Please design the seal between the inner cover and the base of a helium-filled disk drive. It holds the gas at 0.8 bar absolute during fill and test; a weld takes over afterwards.

From the drive's centre, the base's rim has corners at (-72.8, ±34), (-56, ±50.8), (58, ±50.8) and (69.7, ±44) mm, rounded at 6 mm. The seal lies on a flat ledge inside it. The ledge starts at a wall 1.2 mm inside that outline and ends, at its narrowest, 2.35 mm inside it. The cover's edge is 1.3 mm inside the outline. With its screws tight, the cover's flat face stands 0.65 mm off the ledge.

The seal is bonded to the cover first. Squeeze should be 10 to 25%, and the thin cover must not bow. 5 million a year.

The gap is fixed at 0.65 mm, so height sets the squeeze. A free height of 0.85 mm gives 0.20/0.85 = 24%, near the top of the range, which leaves room for a cover that sits slightly high.

Rubber keeps its volume. A bead 0.85 mm wide spreads to 0.85 x 0.85/0.65 = 1.11 mm on average, and the ledge offers 1.15 mm at its narrowest. I place the bead from 1.35 to 2.2 mm inside the rim's outline. It then starts just within the cover's edge and can spread both ways.

The material is soft EPDM, Shore A 30, so that the squeeze loads the cover lightly. It is moulded as one closed ring with a plain square section. That has no joint to leak and gives a flat face for bonding. The corners follow the rim at a constant distance, so the width is the same all round.

The part in FreeCAD (millimetres):

```python
"""Gasket. A soft bead, Shore A 30, squeezed by a quarter; moulded instead of dispensed"""

import FreeCAD as App
import Part
from FreeCAD import Vector


def both_sides(points):
    """An outline that is symmetric about x, from its +y half."""
    return points + [(x, -y) for x, y in reversed(points)]


WIDTH = 101.6
SIDE = WIDTH / 2
RIB = both_sides([(-72.8, 34), (-56, SIDE), (58, SIDE), (69.7, 44)])
RIB_R = 6
RECESS_INSET = 1.2
GASKET_W = 0.85
GASKET_H = 0.85
GASKET_INSET = RECESS_INSET + 0.15


def rib_prism(inset):
    outline = Part.makePolygon([Vector(x, y, 0) for x, y in RIB + RIB[:1]])
    face = Part.Face(outline).makeOffset2D(-inset, join=2)
    prism = face.extrude(Vector(0, 0, GASKET_H))
    upright = [e for e in prism.Edges if e.BoundBox.ZLength > GASKET_H / 2]
    return prism.makeFillet(RIB_R - inset, upright)


result = rib_prism(GASKET_INSET).cut(rib_prism(GASKET_INSET + GASKET_W))
Part.show(result)
```
